Under the deck of a duct robot hangs the lower pin of a lift ram. This part carries the pin's right end and stiffens the deck where the boom stands on it.

Datum: the rear M5 screw for x, the deck's underside for depth, the ram's middle plane for the sideways distance.
- Deck fastenings, all 30.2 mm to the right: M5 at x 0 and 20, and an M4 stud at x 101.
- Ram pin: 6 mm across, at x 68, 70.5 mm down, held by clips outside the carrier.
- The ram's foot is 28 mm wide and centred; it swings by up to 11 degrees and needs a little play.
- Load on this end of the pin: half of 435 N, downward.
- Closed hull, some damp. 150 a year.

A downward pull of 218 N, 70 mm under a sheet deck, suits a folded angle: a flange under the deck and a web in the plane of the pull. I cut it from 1.5 mm 304 and fold it once, with an inside radius of 1.5 mm.

The web's inner face stands 14.5 mm from the middle, 0.5 mm clear of the ram's foot. The flange runs out to 39 mm, past the screws. The angle is 120 mm long, so it ties the boom's two screws to the front stud and spreads the pull between them.

At its two ends the web is only 17 mm deep. It grows into a tapering leg down to the pin, where it ends in a 9 mm radius round a 6.1 mm hole. Beside the hole the stress is only 218 / (11.9 × 1.5) = 12 MPa. The flange sees more, since its screws sit 15 mm beyond the web: 218 × 15 = 3,270 N mm over its 120 mm gives 3,270 / 45 = 73 MPa. That is only the mean, since the pull leaves through three fastenings. The stud takes the most: the pin is 58 mm ahead of the middle of the two M5 screws and the stud 91 mm, so it gets 218 × 58 / 91 = 139 N. The edge of its nut is 11.5 mm from the web, and about 25 mm of the flange works there: 139 × 11.5 = 1,600 N mm, and 1,600 / 9.4 = 170 MPa. 304 yields at about 205 MPa, so the sheet bears that too, but with only a fifth in hand.

CAD program (FreeCAD, mm):

```python
"""Right hanger, drawn where it sits in the robot: x forward, y left, z up from the floor.

The brief's rear M5 screw is at x = 9, the deck's underside at z = 106.5, and the ram's middle plane at y = 0.
"""

import math
import FreeCAD as App
import Part
from FreeCAD import Vector

CLEAR = {2.5: 2.9, 3: 3.4, 4: 4.5, 5: 5.5, 6: 6.6}
SHEET_T = 1.5
DECK_Z = 108
DECK_UNDER = DECK_Z - SHEET_T
PIVOT_X = 19
PEDESTAL_T = 18
PEDESTAL_Y = 21.2
PEDESTAL_PITCH = 20
HANGER_X, HANGER_Y, HANGER_EDGE, HANGER_WEB, HANGER_R, STUD_X = (0, 120), 14.5, 39, 14, 9, 110
HANGER_HOLES_Y = PEDESTAL_Y + PEDESTAL_T / 2
ANCHOR_X = 77
ANCHOR_Z = 36
ANCHOR_HOLE = 6.1
X = Vector(1, 0, 0)
Y = Vector(0, 1, 0)


def bent_strip():
    """The flange and its bend, at an inside radius of one thickness, down to the top of the web."""
    x, t = HANGER_X[0], SHEET_T
    y, z = HANGER_Y + 2 * t, DECK_UNDER - 2 * t  # the bend's centre
    c = math.sqrt(0.5)

    def bend(r):
        return Part.Arc(Vector(x, y - r, z), Vector(x, y - r * c, z + r * c), Vector(x, y, z + r)).toShape()

    flange = Part.makePolygon([Vector(x, y, z + 2 * t), Vector(x, HANGER_EDGE, z + 2 * t),
                               Vector(x, HANGER_EDGE, z + t), Vector(x, y, z + t)])
    end = Part.makeLine(Vector(x, y - t, z), Vector(x, y - 2 * t, z))
    section = Part.Face(Part.Wire([bend(2 * t)] + flange.Edges + [bend(t), end]))
    return section.extrude(X * (HANGER_X[1] - HANGER_X[0]))


def hanger_web():
    """The web below the bend, outlined in x and z."""
    top = DECK_UNDER - 2 * SHEET_T
    corners = [(ANCHOR_X - 30, top - HANGER_WEB - 8), (ANCHOR_X + 11, top - HANGER_WEB - 4)]
    outline = [(ANCHOR_X + HANGER_R, ANCHOR_Z), corners[1], (HANGER_X[1], top - HANGER_WEB), (HANGER_X[1], top),
               (HANGER_X[0], top), (HANGER_X[0], top - HANGER_WEB), corners[0], (ANCHOR_X - HANGER_R, ANCHOR_Z)]
    points = [Vector(x, HANGER_Y, z) for x, z in outline]
    tip = Part.Arc(points[-1], Vector(ANCHOR_X, HANGER_Y, ANCHOR_Z - HANGER_R), points[0]).toShape()
    web = Part.Face(Part.Wire(Part.makePolygon(points).Edges + [tip])).extrude(Y * SHEET_T)
    edges = [e for e in web.Edges
             if any(math.hypot(e.CenterOfMass.x - x, e.CenterOfMass.z - z) < 0.01 for x, z in corners)]
    return web.makeFillet(10, edges)


HANGER_HOLES = [(PIVOT_X - PEDESTAL_PITCH / 2, CLEAR[5]), (PIVOT_X + PEDESTAL_PITCH / 2, CLEAR[5]), (STUD_X, CLEAR[4])]


def make_left_hanger():
    """Stiffens the deck under the pedestal, and carries the actuator's pin."""
    hanger = bent_strip().fuse(hanger_web()).removeSplitter()
    holes = [Part.makeCylinder(d / 2, SHEET_T, Vector(x, HANGER_HOLES_Y, DECK_UNDER - SHEET_T))
             for x, d in HANGER_HOLES]
    holes.append(Part.makeCylinder(ANCHOR_HOLE / 2, SHEET_T, Vector(ANCHOR_X, HANGER_Y, ANCHOR_Z), Y))
    return hanger.cut(holes)


result = make_left_hanger().mirror(Vector(0, 0, 0), Y)
Part.show(result)
```
